This is the fixed part of a drone motor: it stands on a flat arm, holds the wound stator and carries the rotor's two bearings. Heights are from the arm's face: four M3 screws on a 16 mm circle end at 4 mm; the stator core, bored 11 mm, sits from 6.8 to 12.8 mm, with winding down to 4.8 mm outside a radius of 7 mm; the bearings, 4 x 9 x 4 mm with inner rings 5.6 mm across, lie at 1.5 to 5.5 mm and 10 to 14 mm, and the spinning bell comes down to 5.8 mm. It takes 11 N of thrust, 0.14 N m of torque and a tilting moment of 0.18 N m at 30,000 rpm, in dusty outdoor air; 1,200 a year.

Both bearings must share one axis, so tube and bearing seats are turned in one chucking from 7075 bar. The feet are then milled and tapped.

The seats are 8.99 mm, a light press on the outer rings. A 7.6 mm step between them stops each outer ring and stays clear of the 5.6 mm inner rings. The tube is 10.96 mm outside, which leaves a 0.02 mm bond gap to the stator and a wall of almost 1 mm round the bearings. Torque puts 0.14 / 0.0055 = 25 N on a bond of about 200 mm², or 0.12 MPa.

Below the tube a hub of 12.6 mm gives the core its shoulder at 6.8 mm and clears the winding by 0.7 mm. The feet are 3.5 mm thick, so the screws use their whole thread and stand out only 0.5 mm, short of the wires.

CAD program (build123d, mm):

```python
"""Motor base."""

import math
from build123d import *

M3 = 3
BREAK = 0.3
MOTOR_PCD = 16  # four M3, the standard 16 x 16 cross
FOOT_W, FOOT_T, FOOT_BLEND, BASE_HUB_D = 5.6, 3.5, 3.5, 12.6
TUBE_D, TUBE_TOP, BEARING_STEP_D = 10.96, 14, 7.6
BEARING_W = 4
BEARING_SEAT = 8.99  # light press fit
BEARING_ZS = (1.5, TUBE_TOP - BEARING_W)
STATOR_Z = 6.8
LOW = (Align.CENTER, Align.CENTER, Align.MIN)


def polar(radius, angle, about=(0, 0)):
    return about[0] + radius * math.cos(math.radians(angle)), about[1] + radius * math.sin(math.radians(angle))


def belt(wheels):
    """Straights and arcs round a row of wheels (x, y, r), anticlockwise; a negative r is a hollow corner."""
    runs = []
    for (x0, y0, r0), (x1, y1, r1) in zip(wheels, wheels[1:] + wheels[:1]):
        way = math.degrees(math.atan2(y1 - y0, x1 - x0) - math.asin((r1 - r0) / math.hypot(x1 - x0, y1 - y0)))
        runs.append((polar(r0, way - 90, (x0, y0)), polar(r1, way - 90, (x1, y1)), way))
    edges = []
    for (start, end, way), after in zip(runs, runs[1:] + runs[:1]):
        edges.append(Edge.make_line(start, end))
        if math.dist(end, after[0]) > 1e-6:
            edges.append(Edge.make_tangent_arc(end, polar(1, way), after[0]))
    return Wire(edges)


MOTOR_HOLES = [polar(MOTOR_PCD / 2, 45 + 90 * k) for k in range(4)]


def motor_feet():
    hollow = BASE_HUB_D / 2 + 0.1 + FOOT_BLEND
    return Face(belt([wheel for k in range(4) for wheel in ((*MOTOR_HOLES[k], FOOT_W / 2), (*polar(hollow, 90 + 90 * k), -FOOT_BLEND))]))


bore, step, lower = BEARING_SEAT / 2, BEARING_STEP_D / 2, BEARING_ZS[0] + BEARING_W
with BuildPart() as base:
    with BuildSketch():
        add(motor_feet())
    extrude(amount=FOOT_T)
    with BuildSketch(Plane.XZ):
        Polygon((0, 0), (BASE_HUB_D / 2, 0), (BASE_HUB_D / 2, STATOR_Z), (TUBE_D / 2, STATOR_Z), (TUBE_D / 2, TUBE_TOP - BREAK),
                (TUBE_D / 2 - BREAK, TUBE_TOP), (0, TUBE_TOP), align=None)
    revolve(axis=Axis.Z)
    with BuildSketch(Plane.XZ):  # two bearing seats with a step between them
        Polygon((0, 0), (bore + BREAK, 0), (bore, BREAK), (bore, lower), (step, lower), (step, BEARING_ZS[1]), (bore, BEARING_ZS[1]),
                (bore, TUBE_TOP - BREAK), (bore + BREAK, TUBE_TOP), (0, TUBE_TOP), align=None)
    revolve(axis=Axis.Z, mode=Mode.SUBTRACT)
    with Locations(*MOTOR_HOLES):
        Cylinder(M3 / 2, FOOT_T, align=LOW, mode=Mode.SUBTRACT)

result = base.part
```
